We need a lifting handle for a large stockpot, two per pot, so 600 a year. Take the pot's axis and the level of the rivets as datum.

The wall is a cylinder of 173 mm outside radius, in 2 mm copper. Four 5 mm rivets hold the handle, all on one level, at 20.5 and 31.3 degrees either side of its middle. Normally two people share the load, but one handle must take the full pot alone: 430 N upward at the grip, without bending.

A hand in a thick cloth needs 35 mm between grip and wall. The lid's handles sweep round overhead, with their lowest point 88.5 mm above the rivets. The wall reaches 100 °C, and the handle gets wet daily.

The load wants two well-spread feet and a stout loop, and the curves suit investment casting. Phosphor bronze casts well and resists wet kitchens.

The loop leaves the feet, rises and ends in a 16 mm grip centred 48 mm off the wall, which leaves 40 mm for the hand. Its top is 83 mm above the rivets, 5.5 mm under the lid's handles.

The legs neck down to 10.5 mm about 14 mm off the wall. There each sees 215 N × 40 mm / 114 mm³ = 75 MPa from the overhang, about 60% of the bronze's yield; the lever is 40 mm because the legs stand some 14 degrees round the curve, farther behind the grip. The roots are thicker, about 19 mm, where they run into the feet.

Each foot is 6 mm thick and curved to the wall, with a 27 mm and a 22.5 mm lobe round its two rivets. Round the curve the rivets lie on average 66 mm behind the grip and pull at a slant, so the overhang pulls each with about 430 × 66 / 13.5 / (4 × 0.9) = 580 N, or 27 MPa. The holes are finished at 5.2 mm on the pot itself.

The part in CadQuery (millimetres):

```python
"""Pot handle."""

from math import acos, atan2, cos, radians, sin, sqrt
import cadquery as cq

POT_R = 173
POT_FOOT_T = 6
POT_WAIST = 15
POT_FOOT = [(15.7, 5, 18), (20.5, 0, 27), (31.3, 0, 22.5)]
POT_LOOP = [(15.6, -8, 3, 25), (14.2, 8, 9, 19), (13.6, 12, 22, 10.5), (15.3, 16, 39, 10.5), (16.6, 32, 58, 12), (13, 44, 71, 14), (6.5, 47, 75, 15.5), (0, 48, 75, 16)]
FOOT_EDGE, WAIST_FILLET = 1.5, 4
POT_RIVET = 5
RIVET_PLAY = 0.2


def radial(angle, radius, z=0):
    """A plane on a round wall, facing outward, with its y upward."""
    out = cq.Vector(cos(radians(angle)), sin(radians(angle)), 0)
    return cq.Plane(out * radius + cq.Vector(0, 0, z), xDir=(-out.y, out.x, 0), normal=out)


def rivet_angles(foot, sides=(0, 180)):
    return [side + way * angle for side in sides for way in (1, -1) for angle, *_ in foot[1:]]


def loop_sections(wall_r, loop, count=61):
    """Evenly spaced planes and diameters from heel to heel, with the corners between the rows rounded off."""
    rows = [(-angle, *rest) for angle, *rest in loop[:-1]] + loop[::-1]
    for _ in range(6):
        rows = [rows[0], *([u + (v - u) * k for u, v in zip(a, b)] for a, b in zip(rows, rows[1:]) for k in (0.25, 0.75)), rows[-1]]
    points = [radial(angle, wall_r + off, z).origin for angle, off, z, _ in rows]
    run = [0]
    for a, b in zip(points, points[1:]):
        run.append(run[-1] + (b - a).Length)
    seam = cq.Vector(0, 0, 1)
    for k in range(count):
        i = sum(r <= run[-1] * (k + 0.2) / (count - 0.6) for r in run)
        way = points[i + 1] - points[i - 1]
        seam = way.cross(seam).cross(way).normalized()
        yield cq.Plane(points[i], xDir=seam, normal=way), rows[i][3]


def neck(radius, waist):
    """Where the waist's fillet ends on the waist (x) and on a circle of the foot (x, y), from the circle's centre."""
    rise = waist / 2 + WAIST_FILLET
    reach = sqrt((radius + WAIST_FILLET) ** 2 - rise**2)
    share = radius / (radius + WAIST_FILLET)
    return reach, reach * share, rise * share


rivet_d = POT_RIVET
wall_r = POT_R
foot_t = POT_FOOT_T
foot = POT_FOOT
waist = POT_WAIST
loop = POT_LOOP

middle = (foot[1][0] + foot[2][0]) / 2
heel, inner, outer = [cq.Vector((wall_r + foot_t) * sin(radians(angle - middle)), z, 0) for angle, z, _ in foot]
heel_r, inner_r, outer_r = [d / 2 for *_, d in foot]
spread = acos((heel_r - inner_r) / (inner - heel).Length)
heading = atan2(inner.y - heel.y, inner.x - heel.x)
below, above = (cq.Vector(cos(heading + a), sin(heading + a), 0) for a in (-spread, spread))
heel_below, heel_above = heel + below * heel_r, heel + above * heel_r
inner_below, inner_above = inner + below * inner_r, inner + above * inner_r
inner_reach, inner_x, inner_y = neck(inner_r, waist)
outer_reach, outer_x, outer_y = neck(outer_r, waist)

outline = (
    cq.Workplane(radial(middle, wall_r + foot_t - FOOT_EDGE))
    .moveTo(heel_below.x, heel_below.y)
    .lineTo(inner_below.x, inner_below.y)
    .tangentArcPoint((inner.x + inner_x, -inner_y), relative=False)
    .tangentArcPoint((inner.x + inner_reach, -waist / 2), relative=False)
    .lineTo(outer.x - outer_reach, -waist / 2)
    .tangentArcPoint((outer.x - outer_x, -outer_y), relative=False)
    .tangentArcPoint((outer.x - outer_x, outer_y), relative=False)
    .tangentArcPoint((outer.x - outer_reach, waist / 2), relative=False)
    .lineTo(inner.x + inner_reach, waist / 2)
    .tangentArcPoint((inner.x + inner_x, inner_y), relative=False)
    .tangentArcPoint((inner_above.x, inner_above.y), relative=False)
    .lineTo(heel_above.x, heel_above.y)
    .tangentArcPoint((heel_below.x, heel_below.y), relative=False)
    .close()
)
face = cq.Face.makeFromWires(outline.val())
# the edges run the way the die opens
pad = (
    cq.Workplane(obj=cq.Solid.extrudeLinear(face, cq.Vector(3 * foot_t, 0, 0)))
    .union(cq.Workplane(obj=cq.Solid.extrudeLinear(face, cq.Vector(-3 * foot_t, 0, 0))))
    .intersect(cq.Workplane("XY").cylinder(wall_r, wall_r + foot_t))
    .faces("%CYLINDER")
    .edges()
    .fillet(FOOT_EDGE)
)

sections = [cq.Workplane(plane).circle(d / 2).val() for plane, d in loop_sections(wall_r, loop)]
casting = (
    cq.Workplane(obj=cq.Solid.makeLoft(sections))
    .union(pad)
    .union(pad.mirror("XZ"))
    .cut(cq.Workplane("XY").cylinder(wall_r, wall_r))
)
for a in rivet_angles(foot, [0]):
    rivet = cq.Workplane(radial(a, wall_r + foot_t / 2)).circle((rivet_d + RIVET_PLAY) / 2).extrude(foot_t, both=True)
    casting = casting.cut(rivet)

result = casting
```
